Opposite its driven shaft, a servo has a fixed plastic boss, 5.85 mm across and 4.8 mm high, with a 0.3 mm chamfer at its end. We need the part that lets the moving bracket turn on that boss.

Take the case's face as datum. The bracket's arm is 1.9 mm sheet and lies flat at 4.8 mm. It is held by four M3 screws, 5 mm long, on a 14 mm circle round the boss. A fixed bracket, 1.9 mm thick, covers the case's face from 10 mm off the axis outward. The arm keeps the part from coming off.

The joint swings ±90° at up to 355°/s. This side carries up to 62 N sideways at stall. Dust and water reach it, and nobody will oil it. The yearly need is 50,000 pieces.

A ball bearing on the boss would cost more than 62 N justifies. A plain bore does the job: reamed to 6.0 mm, it has 0.15 mm of clearance on the boss. About 3.9 mm of its length bears, so the pressure at stall is 62 / (5.85 × 3.9) = 2.7 MPa. Wear in dust is to be tested.

The screws need threads in metal, so the part is 6061-T6, turned from bar and tapped.

A disc 20 mm across and 2.5 mm thick takes the four M3 threads and gives the arm a flat seat. Its underside lies 2.3 mm above the case, which clears the fixed bracket by 0.4 mm.

A 9 mm hub, 2 mm long, continues toward the case and lengthens the bore, so the horn rocks less. The hub stops 0.3 mm short of the case's face. It should not rub in normal running, yet the horn has almost no room to wander along the boss.

CAD program (OpenSCAD, mm):

```openscad
// Idler horn.

$fn = 96;
eps = 0.01;

HORN_D = 20;
HORN_T = 2.5;
HORN_HUB_D = 9;
HORN_HUB = 2;
HORN_CIRCLE = 14;
IDLER_BORE = 6;

back = -HORN_T - HORN_HUB;

// Z = 0 is the face that the bracket lies on; the hub points down.
horn_profile = [
    [HORN_HUB_D - 0.4, back],
    [HORN_HUB_D, back + 0.2],
    [HORN_HUB_D, -HORN_T],
    [HORN_D - 0.4, -HORN_T],
    [HORN_D, 0.2 - HORN_T],
    [HORN_D, -0.2],
    [HORN_D - 0.4, 0]
];

// Revolves a list of [diameter, z] about Z.
module turned(profile) {
    rotate_extrude()
        polygon([for (p = profile) [p[0] / 2, p[1]]]);
}

module horn_screws() {
    for (k = [0:3])
        rotate([0, 0, k * 90])
            translate([HORN_CIRCLE / 2, 0, 0])
                children();
}

difference() {
    turned(concat(
        [[IDLER_BORE, back + 0.3], [IDLER_BORE + 0.6, back]],
        horn_profile,
        [[IDLER_BORE, 0]]
    ));
    horn_screws()
        translate([0, 0, -HORN_T - eps])
            cylinder(d = 3, h = HORN_T + 2 * eps);  // M3
}
```
